A robot arm's upper link needs a smooth cover from its shoulder to just before its elbow. Take the shoulder axis as Y, with x along the link. Inside are a 40 x 40 mm tube, y -21 to 19 and x 42 to 188, and a hub 73 mm high, over which the cover must pass in assembly. The hub offers two M3 threads at x 31, z ±18, in a face at y -21. A separate round lid closes the front from y -38. Behind, the fixed turret's face stands at y 29; its drum grows to 48.5 mm radius farther back, and the link turns past it through 120°. At x 193 the next cover enters with a 4 mm spigot, on an outline of about 61 x 88 mm. The cover carries no joint load, only the touch of hands. We build 120 a year without moulds.

Since the tube carries the arm, this can be a thin skin: PA12, sintered from powder and painted, with a 1.6 mm wall. It is one piece, closed round the shoulder and open at x 193, so it slides over the hub with that end first.

Two lugs, 3 mm thick, reach in from the wall to the hub's face and take the M3 screws. They lie behind the front opening, where a driver reaches them before the lid goes on.

At the back the skin is cut off at y 28, which leaves 1 mm to the turret. The cut has a radius of 47 mm there and widens to 49.5, so the neck also clears the turret's growing drum by 1 mm. A groove 0.3 mm deep at x 55 and a 1.2 mm pinhole through the wall are marks only.

CAD program (CadQuery, mm):

```python
"""Upper shell."""

import math
import cadquery as cq

UPPER_L = 250
WALL = 1.6
SEAM = 0.4
SECTION_COUNTS = (10, 16, 22, 26, 32, 34, 40, 46)  # numbers of sections through which a loft runs fair
J2_FACE = -48
J2_GAP = 28
UPPER_SEAM = 193
DOME_SEAM = -38
# drums (x, r, y, near, far, n), rows (x, y0, y1, z0, z1, n) and blend
UPPER_SKIN = ([(0, 44.5, 12, 66, 36, 4.6), (UPPER_L, 53, 14, 62, 24, 2.8)],
              [(-5, -18, 34, -30, 30, 2.3), (25, -27, 42, -41, 41, 2.3), (65, -31, 42, -42, 47, 2.3), (135, -34, 35, -41, 48, 2.3), (193, -35, 25, -40, 48, 2.4), (225, -31, 18, -38, 46, 2.4), (255, -18, 16, -28, 30, 2.3)], 11)
HAIRLINE_X = 55
HAIRLINE_DEPTH = 0.3
PINHOLE_D = 1.2
UPPER_PINHOLE_Z = 2
CLEAR = {2: 2.4, 2.5: 2.9, 3: 3.4, 4: 4.5, 5: 5.5, 6: 6.6}  # ISO 273
HUB_H = 20
UPPER_PLATE_Y = -1
LUG_T = 3
UPPER_LUGS = [(31, 18), (31, -18)]


def about_y(points):
    """The outline (radius, y) turned about a joint's axis."""
    return cq.Workplane("ZY").polyline([(-r, y) for r, y in points]).close().revolve(360, (0, 0), (0, 1))


def polar(r, angle):
    return r * math.cos(math.radians(angle)), r * math.sin(math.radians(angle))


def circle_of(d, angles):
    return [polar(d / 2, a) for a in angles]


def eased(rows, stations):
    """A function that gives the row at any station, on curves that pass through the rows and never overshoot them."""
    steps = [b - a for a, b in zip(stations, stations[1:])]
    rates = [[(v - u) / h for u, v in zip(a, b)] for a, b, h in zip(rows, rows[1:], steps)]
    slopes = [rates[0], *([2 * p * q / (p + q) if p * q > 0 else 0 for p, q in zip(a, b)] for a, b in zip(rates, rates[1:])), rates[-1]]

    def row(s):
        k = min(max(sum(a <= s for a in stations) - 1, 0), len(steps) - 1)
        h = steps[k]
        t = min(max((s - stations[k]) / h, 0), 1)
        return [(1 + 2 * t) * (1 - t) ** 2 * a + t * (1 - t) ** 2 * h * p + t * t * (3 - 2 * t) * b + t * t * (t - 1) * h * q for a, b, p, q in zip(rows[k], rows[k + 1], slopes[k], slopes[k + 1])]
    return row


def closed_curve(points):
    edge = cq.Edge.makeSpline([cq.Vector(*p) for p in points], periodic=True, parameters=list(range(len(points) + 1)))
    return cq.Wire.assembleEdges([edge])


def off_oval(u, v, a, b, n):
    """How far (u, v) lies outside an oval of half axes a and b."""
    p, q = abs(u) / a + 1e-9, abs(v) / b + 1e-9
    k = (p ** n + q ** n) ** (1 / n)
    return (k - 1) / math.hypot((p / k) ** (n - 1) / a, (q / k) ** (n - 1) / b)


def crossing(depth, far=130):
    """The distance along a ray at which it leaves the body."""
    a, b, fa, fb = 0, far, depth(0), depth(far)
    for _ in range(40):
        c = (a * fb - b * fa) / (fb - fa)
        fc = depth(c)
        if abs(fc) < 1e-4:
            break
        a, b, fa, fb = (c, b, fc, fb / 2) if fc < 0 else (a, c, fa / 2, fc)
    return c


def link_section(link, x, wall, count=44):
    """The outline of a link at x, where its drum and neck run together; with a wall, that far inside."""
    drums, rows, blend = link
    stations = [r[0] for r in rows]
    row = eased(rows, stations)
    _, y0, y1, z0, z1, n = row(x)
    slant = math.hypot(1, max(abs(b - a) for a, b in zip(row(x - 1)[1:5], row(x + 1)[1:5])) / 4)
    beyond = max(stations[0] - x, x - stations[-1], 0)
    drum_x, drum_r, drum_y, near, far, drum_n = min(drums, key=lambda d: abs(d[0] - x))

    def depth(y, z):
        a = off_oval(y - (y0 + y1) / 2, z - (z0 + z1) / 2, (y1 - y0) / 2, (z1 - z0) / 2, n) / slant + beyond ** 2 / 8
        b = off_oval(math.hypot(x - drum_x, z), y - drum_y, drum_r, near if y < drum_y else far, drum_n)
        return min(a, b) - max(blend * 1.5 - abs(a - b), 0) ** 3 / (13.5 * blend ** 2) + wall

    yc, zc = min([(drum_y, 0), ((y0 + y1) / 2, (z0 + z1) / 2)], key=lambda p: depth(*p))
    for _ in range(2):
        back, front = crossing(lambda s: depth(yc + s, zc)), crossing(lambda s: depth(yc - s, zc))
        yc += (back - front) / 2
        up, down = crossing(lambda s: depth(yc, zc + s)), crossing(lambda s: depth(yc, zc - s))
        zc += (up - down) / 2
    ways = [polar(1, math.degrees(math.atan2(s * (up + down), c * (back + front)))) for c, s in circle_of(2, [360 * k / count - 50 for k in range(count)])]
    reach = [crossing(lambda t: depth(yc + t * c, zc + t * s)) for c, s in ways]
    return [(x, yc + t * c, zc + t * s) for t, (c, s) in zip(reach, ways)]


def link_body(link, end, wall=0):
    """A link's skin, closed round its first drum, as far as end; or with a wall the room inside it."""
    pitch, spacing = 4, 5
    drum_x, drum_r = link[0][0][:2]
    stop = end + bool(wall)
    trial = [drum_x - (drum_r - wall) * math.cos(math.radians(a)) for a in (2, 4, 7, 11, 16, 22, 30, 40, 50, 60, 70, 80, 90)]
    steps = round(abs(stop - trial[-1]) / pitch)
    trial += [trial[-1] + (stop - trial[-1]) * (k + 1) / steps for k in range(steps)]
    outlines = [link_section(link, x, wall, 12) for x in trial]
    run = [0]
    for a, b in zip(outlines, outlines[1:]):
        run.append(run[-1] + sum(map(math.dist, a, b)) / len(a))
    station = eased([(x,) for x in trial], run)
    count = min(SECTION_COUNTS, key=lambda n: abs(n - run[-1] / spacing))
    sections = [closed_curve(link_section(link, station(run[-1] * k / (count - 1))[0], wall)) for k in range(count)]
    return cq.Workplane(obj=cq.Solid.makeLoft(sections))


def hairline(link, x):
    """A fine groove round a link at x."""
    outline = lambda wall: closed_curve(link_section(link, x, wall))
    return cq.Solid.extrudeLinear(outline(-1), [outline(HAIRLINE_DEPTH)], cq.Vector(SEAM, 0, 0))


outside = link_body(UPPER_SKIN, UPPER_SEAM)
room = link_body(UPPER_SKIN, UPPER_SEAM, WALL)
front = UPPER_PLATE_Y - HUB_H
lugs = (
    cq.Workplane("XZ", origin=(0, front, 0))
    .pushPoints([(x, z + math.copysign(15.5, z)) for x, z in UPPER_LUGS])
    .rect(9, 40)
    .extrude(LUG_T)
    .edges("|Y")
    .fillet(4.4)
)
dome = cq.Workplane("XY").box(150, 110, 160, centered=(True, False, True)).translate((0, DOME_SEAM - 110, 0))
joint = about_y([(0, J2_GAP), (47, J2_GAP), (49.5, J2_GAP + 16), (49.5, 99), (0, 99)])
screws = (
    cq.Workplane("XZ", origin=(0, front + 1, 0))
    .pushPoints(UPPER_LUGS)
    .circle(CLEAR[3] / 2)
    .extrude(LUG_T + 2)
)
pinhole = (
    cq.Workplane("XZ", origin=(HAIRLINE_X, -20, UPPER_PINHOLE_Z))
    .circle(PINHOLE_D / 2)
    .extrude(-20 - J2_FACE)
)

result = (
    outside
    .cut(room.cut(lugs))
    .cut(dome)
    .cut(joint)
    .cut(screws)
    .cut(hairline(UPPER_SKIN, HAIRLINE_X))
    .cut(pinhole)
)
```
